- Insulates the back of a 37 °C culture chamber in a benchtop incubator; the room may be at 18 °C. 3,000 a year.
- Lies on a flat foil heater, up to 55 °C, and is glued to it. A steel partition stands 35 mm behind the heater; the last 6 mm in front of it belong to wires.
- The chamber's back is 370 x 385 mm, with R32 corners. Room round it: 378 wide x 389 mm high, centred on it.
- These pass through it, in mm right and up from the chamber's middle, seen from the front:
  - tube, 32 across: (-136, 143.5)
  - grommets, 28 across: (55, 61.5), (0, 134.5)
  - grommets, 14 across: (-55, 61.5), (-55, -13.5)
  - tubes, 6 across: (15, 1.5), (-25, -73.5), (-85, -93.5)
  - pillars, 11.5 across corners: (±92, 156.5), (±92, -25.5)
- It carries only its own weight.

This is a plain slab with twelve openings, so the number of holes decides the process. Moulded bead foam gives them all in one shot; a sawn slab would need each one cut afterwards.

- **Thickness 27 mm.** It leaves 8 mm before the partition for the wires. At 0.035 W/mK the loss is 0.142 m²/0.027 m x 0.035 x 19 K = about 3.5 W while the heater is barely warmer than the chamber. With the heater at 55 °C it is 37 K, and about 6.8 W.
- **Outline 370 x 385 mm, corners R32.** It covers the whole back of the chamber and stays inside the room given.
- **Holes in three sizes.** 34 mm clears the wide tube by 1 mm all round and also takes the larger grommets. 20 mm takes the small grommets. 14 mm takes the thin tubes and the pillars. The thinnest web between two holes is still about 20 mm.
- **Draft 1.5°.** The outline narrows and the holes widen towards the rear, so the slab leaves the mould in one direction. The full-size face lies on the heater.

CAD program (build123d, mm):

```python
"""Back foam, drawn as seen from the rear: x runs to the left of the brief's front view, y up, and z rearward from the
face on the heater. The origin is the chamber's middle. The places listed below are (x, z) in the cabinet, seen from the
front: right from its middle and up from the bench."""

from build123d import *

WALL = 185
FLOOR = 151
CHAMBER_HEIGHT = 385
CORNER = 32
MID = FLOOR + CHAMBER_HEIGHT / 2
PORT, PORT_D = (-WALL + 49, FLOOR + 336), 30
FAN, CO2_PROBE, THERMISTOR, DEW_ROD = (0, 478), (55, 405), (-55, 405), (-55, 330)
NOZZLES = GAS_NOZZLE, SAMPLE_NOZZLE, BREATHER = (15, 345), (-25, 270), (-85, 250)
POSTS = [(x, z) for z in (500, 318) for x in (-92, 92)]
CUT = Mode.SUBTRACT


def pad(plane, width, height, corner, depth, draft=0, mode=Mode.ADD):
    """A rounded rectangle on a plane, extruded."""
    with BuildSketch(plane, mode=Mode.PRIVATE) as outline:
        RectangleRounded(width, height, corner)
    extrude(outline.sketch, depth, taper=draft, mode=mode)


BACK_FOAM = 27

with BuildPart() as slab:
    pad(Plane.XY, 2 * WALL, CHAMBER_HEIGHT, CORNER, BACK_FOAM, 1.5)
    for d, places in ((PORT_D + 4, [PORT, CO2_PROBE, FAN]), (20, [THERMISTOR, DEW_ROD]), (14, [*NOZZLES, *POSTS])):
        with BuildSketch():
            with Locations(*[(-x, z - MID) for x, z in places]):
                Circle(d / 2)
        extrude(amount=BACK_FOAM, taper=-1.5, mode=CUT)

result = slab.part
```
